Please design the base member inside a bench mixer's plastic housing. It ties drive, feet and circuit board together and adds at least 2.3 kg low down, so that the 7 kg machine does not tip.

Datum: the crank axis, y to the rear, z = 0 on the housing's pads. Two plastic pilots, 7 mm across and 4.5 mm high, stand at (-98, -75) and (98, 30); screws with 12 mm washers go into them from above. M4 screws from the feet come up at (±96, -164) and (±100, 127). The drive's bracket takes M4 screws at (±62, -18) and (±62, 76) and brings 17 N m of overturning moment. The board takes M3 screws at (±35, -93) and (±35, -36). Cables must be tied down near (±86, 85), (±86, -30) and (-58, -130).

Room: x ±110, y -190 to 150, and 9 mm up to the motor. Indoor air, occasional damp. 2,000 a year.

Weight and stiffness are both wanted here, so a plain steel plate does the two jobs. S235, 214 x 314 x 5 mm, weighs 214 × 314 × 5 × 7.85e-6 = 2.6 kg and leaves 4 mm under the motor.

It is laser-cut flat, with no bends, then drilled, tapped and zinc-plated against damp. Five millimetres gives the M4 screws 1.25 diameters of thread, so no nuts are needed in places that cannot be reached once the housing is closed.

The two pilot holes are 7.8 mm, which lets the moulded pilots vary by 0.4 mm each way. The plate is 0.5 mm thicker than the pilots are high, so the washers clamp the plate and not the plastic.

For the cables I cut five pairs of slots, 5 x 12 mm. Each pair leaves a 6 mm bar for a tie to go round, which saves separate clips.

The part in build123d (millimetres):

```python
"""Chassis."""

from build123d import *

FEET = [(s * x, y) for x, y in ((96, -164), (100, 127)) for s in (-1, 1)]
CHASSIS_T = 5
CHASSIS, CHASSIS_Y = (214, 314), -18.5
PILOTS = [(-98, -75), (98, 30)]
PILOT_HOLE = 7.8
TIES = [(86, 85), (86, -30), (-86, 85), (-86, -30), (-58, -130)]
BRACKET_SCREWS = [(x, y) for x in (-62, 62) for y in (-18, 76)]
MAIN_SCREWS = [(x, y) for x in (-35, 35) for y in (-93, -36)]

with BuildPart() as chassis:
    with BuildSketch():
        with Locations((0, CHASSIS_Y)):
            RectangleRounded(*CHASSIS, 6)
        with Locations(*TIES), GridLocations(11, 0, 2, 1):  # bars for cable ties
            SlotOverall(12, 5, rotation=90, mode=Mode.SUBTRACT)
        with Locations(*PILOTS):
            Circle(PILOT_HOLE / 2, mode=Mode.SUBTRACT)
    extrude(amount=CHASSIS_T)
    with Locations(*FEET, *BRACKET_SCREWS):
        Hole(2)
    with Locations(*MAIN_SCREWS):
        Hole(1.5)

result = chassis.part
```
